- Rides on a printer's lifting carriage, trips an inductive sensor near each end of travel, and then meets a rubber buffer.
- Datum: the middle of the carriage's flat mounting face, 60 mm high along the travel.
- The sensors' faces lie 17.2 mm in front of the mounting face. They read steel up to 5 mm away.
- The buffers are 20 mm in diameter, centred 7.2 mm in front of the face, and are met end on.
- M4 threads in the face at ±21 mm along the travel.
- Three leads of 5.5 mm, stacked at 6 mm pitch along the travel, cross the middle of the face and must pass between it and this part.
- The drive can push with 400 N against a buffer.
- 300 a year.

Inductive sensors read mild steel at their full range, so the flag is S235. It stands 15 mm off the carriage, which leaves a 2.2 mm gap to the sensors: inside the 5 mm range, with room for play.

At 60 mm it is as long as the mounting face, so its ends strike the buffers together with the carriage. A thickness of 12.7 mm gives each end 190 mm², and 400 N there is only 2.1 MPa.

An arch 22 mm long and 6.5 mm deep is cut from the mounting side. The three stacked leads take up 17.5 x 5.5 mm and pass under it.

The outline is flat, so it is laser-cut from plate, then drilled through its 15 mm depth. The M4 heads are countersunk so that nothing stands toward the sensors. Zinc plating keeps off rust.

CAD program (FreeCAD, mm):

```python
"""Limit flag. The steel target of both limit sensors and both buffers; the carriage's leads pass under its arch"""

import FreeCAD as App
import Part
from FreeCAD import Vector

RIGHT = Vector(1, 0, 0)
LEFT = Vector(-1, 0, 0)
CLEAR = {3: 3.4, 4: 4.5, 5: 5.5, 6: 6.6, 8: 9}
ANCHOR_SPAN = (24, 54)
ANCHOR_FOOT = -6
FLAG_SIZE, FLAG_ARCH, FLAG_SCREWS = (15, ANCHOR_SPAN[1] - ANCHOR_FOOT, 12.7), (6.5, 22), (-21, 21)


def rods(points, way, d, length):
    return [Part.makeCylinder(d / 2, length, at, way) for at in points]


def sinks(points, way, d):
    """90 degree countersinks and lead-ins."""
    return [Part.makeCone(d / 2, 0, d / 2, at, way) for at in points]


def sink_d(d):
    """The head of an ISO 10642 screw."""
    return 2.24 * d


def pad(centre, w, h, length, radius):
    """A rounded rectangle, extruded along z from its centre."""
    block = Part.makeBox(w, h, length, centre - Vector(w / 2, h / 2, 0))
    corners = [e for e in block.Edges if e.BoundBox.ZLength > length / 2]
    return block.makeFillet(radius, corners)


w, h, t = FLAG_SIZE
flag = pad(Vector(w / 2, 0, -t / 2), w, h, t, 1)
flag = flag.cut(pad(Vector(0, 0, -t / 2), 2 * FLAG_ARCH[0], FLAG_ARCH[1], t, 3))
for tool in rods([Vector(0, y, 0) for y in FLAG_SCREWS], RIGHT, CLEAR[4], w):
    flag = flag.cut(tool)
for tool in sinks([Vector(w, y, 0) for y in FLAG_SCREWS], LEFT, sink_d(4)):
    flag = flag.cut(tool)

result = flag
Part.show(result)
```
